Please design the seal between a dust bin and its snap-on cover. The bin is under suction. Leaks past the rim waste air, and leaks over the filter let dust into the blower.

Datum: middle of the bin's rim; x across, y forward, mm. The rim is 144 x 98 outside, with corners of R8 in front and R18 behind, and its wall is 2.5 thick. A filter 96 wide, centred on x 0, stands upright in the bin, its top flush with the rim, from y -41.5 to -29.5. Two walls, also flush with the rim, run from its ends to the bin's back. The space behind the filter, between these walls, is the clean side. Closed, the cover's flat underside lies 1 above the rim. Two stiffening ribs under it, at y 31 and -19, reach out to x ±69.2 and must pass inside the seal.

The owner opens the cover weekly, and the seal stays on the cover. Quantity: 60,000 a year.

One flat piece can do both jobs, because filter and rim are flush. It is die-cut from adhesive-backed foam, 1.5 mm thick. The closed cover squeezes it by a third of its height, to 1 mm. That takes up unevenness of the rim without straining the snap hooks.

The outline is the rim's own. Along the front and sides the foam is a 2.5 mm strip, as wide as the wall. At the back it is a broad band that reaches forward to y -35.5, the middle of the filter's top. It therefore seals along the filter and on the two walls behind it, and roofs the clean side, so dusty air can't cross over the filter.

The opening is 139 mm wide, which leaves the cover's ribs 0.3 mm at each end. Its corners are rounded to 5.5 mm, so the narrow strip doesn't tear there when it is peeled and placed.

CAD program (CadQuery, mm):

```python
"""Bin gasket. Squeezed from 1.5 to 1, on the rim and on the filter's top."""

import cadquery as cq

BIN_WALL = 2.5
BIN = ((-72, -66, 18), (72, -66, 18), (72, 32, 8), (-72, 32, 8))
BIN_MID = (BIN[0][1] + BIN[2][1]) / 2
FILTER_Y = -52.5

x, y = BIN[2][0] - BIN_WALL, BIN[2][1] - BIN_WALL

opening = (
    cq.Workplane("XY")
    .center(0, (FILTER_Y + y) / 2 - BIN_MID)
    .rect(2 * x, y - FILTER_Y)
    .extrude(1.5)
    .edges("|Z")
    .fillet(5.5)
)

result = (
    cq.Workplane("XY")
    .rect(BIN[1][0] - BIN[0][0], BIN[2][1] - BIN[1][1])
    .extrude(1.5)
    .edges("|Z and <Y")
    .fillet(BIN[0][2])
    .edges("|Z and >Y")
    .fillet(BIN[2][2])
    .cut(opening)
)
```
